Background: the shoulder straps of a walking exoskeleton are drawn down to the sides of its plastic back shell by webbing. This part ties that webbing to the shell.

Requirements:
- one M5 screw holds it flat on the outside of the shell, which is flat round the screw and, from 11.5 mm beyond it toward the strap, curves away from the part with a radius of 40 mm;
- the webbing is 25 mm wide and 1.5 mm thick, and is sewn in a closed loop round the part;
- the middle of the bar that the loop runs round is 27 mm from the screw;
- pull: up to 315 N, away from the screw;
- it lies beside the wearer's ribs, just above a padded wrap, so it must be thin, with nothing sharp;
- 40 a year.

The pull arrives 25 mm wide and leaves through one screw, so the natural shape is a triangle: wide at the strap, narrow behind the screw.

A slot of 27 × 5 mm takes the webbing with 1 mm to spare at each edge. Outside it remains a bar 5 mm wide. As a beam with free ends, it sees 315 × 27 / 8 = 1,063 N mm on 12.7 mm³, or 84 MPa, so 3.04 mm sheet is enough in 7075, and it lies flat on the shell round the screw. Behind the bar the shell has curved away by 2.2 mm or more, which leaves room for the webbing's 1.5 mm. A bent wire ring would be thicker and would need a second piece for the screw.

The screw's hole is 5.5 mm, with nearly 6 mm of metal behind it once the tip is rounded. All outer corners are rounded too. The blank is cut by laser and then tumbled, because a raw laser edge would saw through the webbing, and anodised black.

The model, in FreeCAD:

```python
"""Side strap anchor. A triangle about its screw, with a slot for the strap along its wide end."""

import math

import FreeCAD as App
import Part
from FreeCAD import Vector

PLATE = 3.04
CLEARANCE = {3: 3.4, 4: 4.5, 5: 5.5, 6: 6.6}
BUCKLE_W = 25
ANCHOR_BAR, ANCHOR_SLOT, ANCHOR_REACH = 5, 5, 27  # from the screw to the middle of the bar


def outline(*corners):
    """A face through corners (x, y, radius)."""
    points = [Vector(x, y, 0) for x, y, r in corners]
    arcs = []
    for i, corner in enumerate(points):
        r = corners[i][2]
        back = (points[i - 1] - corner).normalize()
        ahead = (points[(i + 1) % len(points)] - corner).normalize()
        inward = (back + ahead).normalize()
        angle = back.getAngle(ahead) / 2
        setback = r / math.tan(angle)
        middle = corner + inward * (r / math.sin(angle) - r)
        arcs.append((corner + back * setback, middle, corner + ahead * setback))

    edges = []
    for i, arc in enumerate(arcs):
        edges.append(Part.Arc(*arc).toShape())
        edges.append(Part.LineSegment(arc[2], arcs[(i + 1) % len(arcs)][0]).toShape())
    return Part.Face(Part.Wire(edges))


def panel(x0, x1, y0, y1, r):
    return outline((x0, y0, r), (x1, y0, r), (x1, y1, r), (x0, y1, r))


end, half = ANCHOR_REACH + ANCHOR_BAR / 2, BUCKLE_W / 2 + 1
near = end - ANCHOR_BAR - ANCHOR_SLOT

plate = outline(
    (-17, 0, 7),
    (near - 1, -half - 4.5, 6),
    (end, -half - 4.5, 3),
    (end, half + 4.5, 3),
    (near - 1, half + 4.5, 6),
).extrude(Vector(0, 0, PLATE))
screw = Part.makeCylinder(CLEARANCE[5] / 2, PLATE)
slot = panel(near, near + ANCHOR_SLOT, -half, half, 1.5).extrude(Vector(0, 0, PLATE))

result = plate.cut(screw).cut(slot)
Part.show(result)
```
